Forty wires leave a power supply as one 15 mm round bundle, through a notch in a steel wall 0.8 mm thick. We need the piece that lines the notch and anchors the bundle.

The notch is 19.5 mm wide with a round bottom. The datum is an axis on its centre line, 9.5 mm above its lowest point. The notch is open at the top, where a cover closes it 12.7 mm above the axis. A fan's side is 12 mm to one side, on the outside of the wall. Inside there is free room for 12 mm behind the wall.

A standard cable tie, 4.8 mm wide and 1 mm thick, will be drawn round the bundle. The harness may be pulled with 100 N, and pushed or twisted as it is laid in the server, and none of that may reach the solder joints just inside. Wires must not chafe. Mains parts are near, so it must resist flame. 100,000 a year, fitted by hand from above.

Lining the notch is the easy half; the anchor decides the shape. Below the axis a half-round cradle runs inward from the inner lip, and the tie draws the bundle down into it. The tie lies in a 5.2 mm space between that lip and a rib 1.5 mm high. A pull presses the lip flat against the wall. A push loads the rib: even 100 N over 30 × 1.5 mm is only about 2 N/mm².

Two 1.5 mm lips straddle the wall with a 1.1 mm groove between them, so the piece slides in by hand. They are 23 mm wide, which clears the fan by 0.5 mm. The upper half, except for the inner lip, which stays round, is square and ends 0.25 mm under the cover. It fills the notch and stops the piece turning under a twist.

The bore is 16 mm, with mouths rounded 0.9 mm for the wires. Below the axis, though, the wires leave inward over the cradle's end, so its inner edge is rounded 0.9 mm too. A 0.6 mm chamfer there would leave sharp edges, and the wires may chafe on them. It is moulded in flame-retardant nylon. The mould parts through the axis, with 0.7° of draft on the lips, and two slides form the bore.

The model, in FreeCAD:

```python
"""Bushing. Axis z, outer lip at +z; its square top closes the notch and keys it. The lips have draft from y = 0."""

import math
import FreeCAD as App
import Part
from FreeCAD import Vector

T = 0.8
HIGH = 40
WALL_HIGH = HIGH - T
BUSH_Z = 26.5
BUSH_BORE = 16
BUSH_NECK = 19
BUSH_D = 23
BUSH_LIP = 1.5
BUSH_PLAY = 0.25
BUSH_GROOVE, BUSH_DRAFT = T + 0.3, 0.7
BUSH_END = BUSH_GROOVE / 2 + BUSH_LIP
RELIEF_WIDE = 4.8
TIE_PLAY = 0.2
CRADLE_RIB = 1.5

top, middle = WALL_HIGH - BUSH_PLAY - BUSH_Z, (BUSH_GROOVE + BUSH_LIP) / 2
lean = top * math.tan(math.radians(BUSH_DRAFT))


def point(x, z):
    return Vector(x, 0, z)


def cylinder(radius, height):
    """Cylinder centred on the origin, with its seam at +y."""
    shape = Part.makeCylinder(radius, height, Vector(0, 0, -height / 2))
    return shape.rotated(Vector(0, 0, 0), Vector(0, 0, 1), 90)


# the lips trim the height of the square and the disc
corners = [(-BUSH_D / 2, 0), (BUSH_D / 2, 0), (BUSH_D / 2 - lean, top), (lean - BUSH_D / 2, top)]
outline = Part.makePolygon([Vector(x, y, 0) for x, y in corners + corners[:1]])
square = Part.Face(outline).extrude(Vector(0, 0, 2 * middle))
square = square.makeFillet(
    1, [e for e in square.Edges if e.BoundBox.ZLength > middle and e.BoundBox.YMin > top / 2]
)

h = BUSH_LIP / 2
corners = [(0, h), (-top, h - lean), (-top, lean - h), (0, -h), (top, lean - h), (top, h - lean)]
outline = Part.makePolygon([Vector(-BUSH_D, y, z) for y, z in corners + corners[:1]])
lip = Part.Face(outline).extrude(Vector(2 * BUSH_D, 0, 0))
lips = lip.translated(Vector(0, 0, middle)).fuse(lip.translated(Vector(0, 0, -middle)))

x, z = (BUSH_NECK - lean) / 2, (BUSH_GROOVE + 0.8) / 2
web = Part.makeWedge(-x, 0, -z, lean - z, lean - x, x, top, z, z - lean, x - lean)

# bore with rounded ends
bore, end, r = BUSH_BORE / 2, middle + BUSH_LIP / 2 + 0.1, 0.9
mid = r * (1 - math.sqrt(0.5))
profile = Part.Wire([
    Part.makeLine(point(0, -end), point(bore + r, -end)),
    Part.Arc(point(bore + r, -end), point(bore + mid, mid - end), point(bore, r - end)).toShape(),
    Part.makeLine(point(bore, r - end), point(bore, end - r)),
    Part.Arc(point(bore, end - r), point(bore + mid, end - mid), point(bore + r, end)).toShape(),
    Part.makeLine(point(bore + r, end), point(0, end)),
    Part.makeLine(point(0, end), point(0, -end)),
])
hollow = Part.Face(profile).revolve(Vector(0, 0, 0), Vector(0, 0, 1), 360)

# cradle and rib; the end is rounded for the wires, as the bore's are
neck, rib = BUSH_NECK / 2, -BUSH_END - RELIEF_WIDE - 2 * TIE_PLAY
end = rib - BUSH_LIP
# the cradle starts inside the lip; its inside widens by 0.2 from z = 0
start = point(bore - 0.2 * middle / (end + r), -middle)
round_start, round_end = point(bore + 0.2, end + r), point(bore + 0.2 + r, end)
profile = Part.Wire([
    Part.makeLine(start, round_start),
    Part.Arc(round_start, point(bore + 0.2 + mid, end + mid), round_end).toShape(),
    Part.makeLine(round_end, point(neck + CRADLE_RIB, end + 0.2)),
    Part.makeLine(point(neck + CRADLE_RIB, end + 0.2), point(neck + CRADLE_RIB, rib - 0.2)),
    Part.makeLine(point(neck + CRADLE_RIB, rib - 0.2), point(neck, rib)),
    Part.makeLine(point(neck, rib), point(neck, -middle)),
    Part.makeLine(point(neck, -middle), start),
])
cradle = Part.Face(profile).revolve(Vector(0, 0, 0), Vector(0, 0, -1), 180)

bushing = cylinder(BUSH_D / 2, 4 * middle).fuse(square).common(lips)
bushing = bushing.fuse(cylinder(BUSH_NECK / 2, 2 * middle)).fuse(web)
bushing = bushing.cut(hollow).fuse(cradle).removeSplitter()

result = bushing
Part.show(result)
```
